- Needed: the last gear stage of a swivel joint, a worm that turns a bronze wheel at 65:1 and holds it when the drive stops.
- Datum: z along the worm, zero opposite the wheel's axis, which lies 98 mm away.
- Wheel: 24 mm wide, at most 172 mm across, cut to suit the worm.
- Housing tube: 40 mm bore from z −88 to 98. The worm goes in from one end.
- Bearings: two 30203 taper rollers, 17 mm bore, inner rings at z −82.75 to −70.75 and 80.75 to 92.75.
- A 17 mm shaft seal's lip runs at z 96.3.
- The driving shaft ends at z 102, with a slot 7 mm wide and 5.5 mm deep.
- Wheel torque: 350 N m rated, 1,200 N m rarely. Input: up to 34 N m at 66 rpm.
- Packed in grease. 600 a year.

Holding without a brake calls for a small lead angle. One start of module 2.5 on a 33 mm pitch circle gives 4.3°. With the wheel's 163 mm pitch circle it makes the 98 mm centre distance, and the 38 mm outside passes the 40 mm tube.

The shaft is 42CrMo4, turned with its thread in two set-ups. The thread is then hardened and the seats for bearings and seal are ground. Steel is stronger than the wheel's bronze, so the thread is 0.8 mm thinner than half the pitch and the wheel's teeth gain that width.

Shoulders of 24 mm at z −70.75 and 80.75 pass the thrust, 350 / 0.0815 = 4.3 kN at the rated torque, to the taper rollers. The weakest section in torsion is the 6.9 mm tongue at the end: 34 N m gives about 34,000 / (0.26 × 16.2 × 6.9²) = 170 MPa. It enters the driving slot, so the drive lifts off without tools inside the tube. A short cone before it leads the seal on.

The part in build123d (millimetres):

```python
"""Swivel worm."""

import math
from collections import namedtuple
from build123d import *

FOOT = (Align.CENTER, Align.CENTER, Align.MIN)
BREAK = 0.5  # lead-in on every turned corner
TIGHT = 0.01
Turned = namedtuple("Turned", "outside bore grooves inner_grooves threads inner_threads rounds", defaults=[()] * 6)
Worm = namedtuple("Worm", "module starts d start end thinned", defaults=[0])  # thinned: taken off the steel thread's thickness, and given to the wheel's teeth


def steps(z, *rows):
    """Corners of a stepped outline that starts at z. A row is (diameter, to) or, for a cone, (diameter, last diameter, to)."""
    corners = []
    for *d, to in rows:
        corners += [c for c in ((d[0], z), (d[-1], to)) if c not in corners[-1:]]
        z = to
    return corners


def lead_angle(worm):
    return math.degrees(math.asin(worm.module * worm.starts / worm.d))


def worm_pitch(worm):
    return math.pi * worm.module / math.cos(math.radians(lead_angle(worm)))


SWIVEL_WORM = Worm(2.5, 1, 33, -28, 28, thinned=0.8)
TUBE_TAIL = -88
TUBE_HEAD = 98
PILOT = 4
CONE_W = 13.25
CUP_TAIL, CUP_HEAD = TUBE_TAIL + PILOT, TUBE_HEAD - PILOT
DOG_W, DOG_FROM, DOG_TO = 7, 4, 9.5  # the driving shaft's slot: its width, then its mouth and its floor, measured from the tube's end at TUBE_HEAD
WORM_SHAFT = Turned(steps(CUP_TAIL + 1, (17 + TIGHT, CUP_TAIL + CONE_W), (24, SWIVEL_WORM.start), (SWIVEL_WORM.d + 2 * SWIVEL_WORM.module, SWIVEL_WORM.end),
                          (24, CUP_HEAD - CONE_W), (17 + TIGHT, TUBE_HEAD + 1), (17 + TIGHT, 16.2, TUBE_HEAD + DOG_FROM - 1), (16.2, TUBE_HEAD + DOG_TO - 0.5)))


def outline(piece):
    """The half section of a turned piece as (diameter, z) corners, up the outside and down the bore, with its square outer corners broken."""
    (_, low), (_, high), bore = piece.outside[0], piece.outside[-1], list(piece.bore)
    inside = [(0, high), (0, low)] if not bore else [*([(0, high), (0, bore[-1][1])] if bore[-1][1] < high else []), *bore[::-1], *([(0, bore[0][1]), (0, low)] if bore[0][1] > low else [])]
    ring, broken = [Vector(d / 2, z) for d, z in [*piece.outside, *inside]], []
    for before, corner, after in zip(ring[-1:] + ring, ring, ring[1:] + ring[:1]):
        come, go = corner - before, after - corner
        size = min(BREAK, come.length / 2.5, go.length / 2.5)
        square = corner.X > 0 and come.normalized().cross(go.normalized()).Z > 0.99 and size > 0.15
        broken += [corner - come.normalized() * size, corner + go.normalized() * size] if square else [corner]
    return [(round(2 * p.X, 3), round(p.Y, 3)) for p in broken]


def half(points):
    """A face in the XZ plane from (diameter, z) corners."""
    return Face(Wire.make_polygon([(d / 2, 0, z) for d, z in points]))


def section(piece):
    """The face that a turned piece is revolved from, with its grooves."""
    face = half(outline(piece))
    for grooves, open_to in ((piece.grooves, 1000), (piece.inner_grooves, 0)):
        for d, start, end in grooves:
            face = face.cut(half([(d, start), (open_to, start), (open_to, end), (d, end)])).faces()[0]
    for d, z, radius in piece.rounds:
        face = face.fillet_2d(radius, face.vertices().sort_by_distance((d / 2, 0, z))[:1])
    return face


def worm_floor(worm):
    """Width of the floor of a worm's groove."""
    return worm_pitch(worm) / 2 + worm.thinned - 2.5 * worm.module * math.tan(math.radians(20))


def worm_grooves(worm):
    """The right-handed groove of a worm, turn by turn; at half its length the groove lies on the +x side."""
    pitch, middle = worm_pitch(worm), (worm.start + worm.end) / 2
    lead, root, tip = pitch * worm.starts, worm.d - 2.5 * worm.module, worm.d + 2 * worm.module + 0.4
    low = worm_floor(worm) / 2
    high = low + (tip - root) / 2 * math.tan(math.radians(20))
    turn = Solid.sweep(half([(root, -low), (tip, -high), (tip, high), (root, low)]), Edge.make_helix(lead, lead, worm.d / 2), is_frenet=True)
    reach = math.ceil((worm.end - middle + high) / pitch)
    return [Pos(Z=middle + k * pitch) * turn for k in range(-reach - worm.starts + 1, reach)]


def worm_shaft(piece, worm):
    with BuildPart() as shaft:
        revolve(section(piece), Axis.Z)
        for turn in worm_grooves(worm):
            add(turn, mode=Mode.SUBTRACT, clean=False)
    return shaft.part


with BuildPart() as worm:
    add(worm_shaft(WORM_SHAFT, SWIVEL_WORM), clean=False)
    with Locations(*[(0, k * (DOG_W / 2 - 0.05 + 5), TUBE_HEAD + DOG_FROM - 0.5) for k in (-1, 1)]):
        Box(20, 10, 10, align=FOOT, mode=Mode.SUBTRACT)  # the tongue

result = worm.part
```
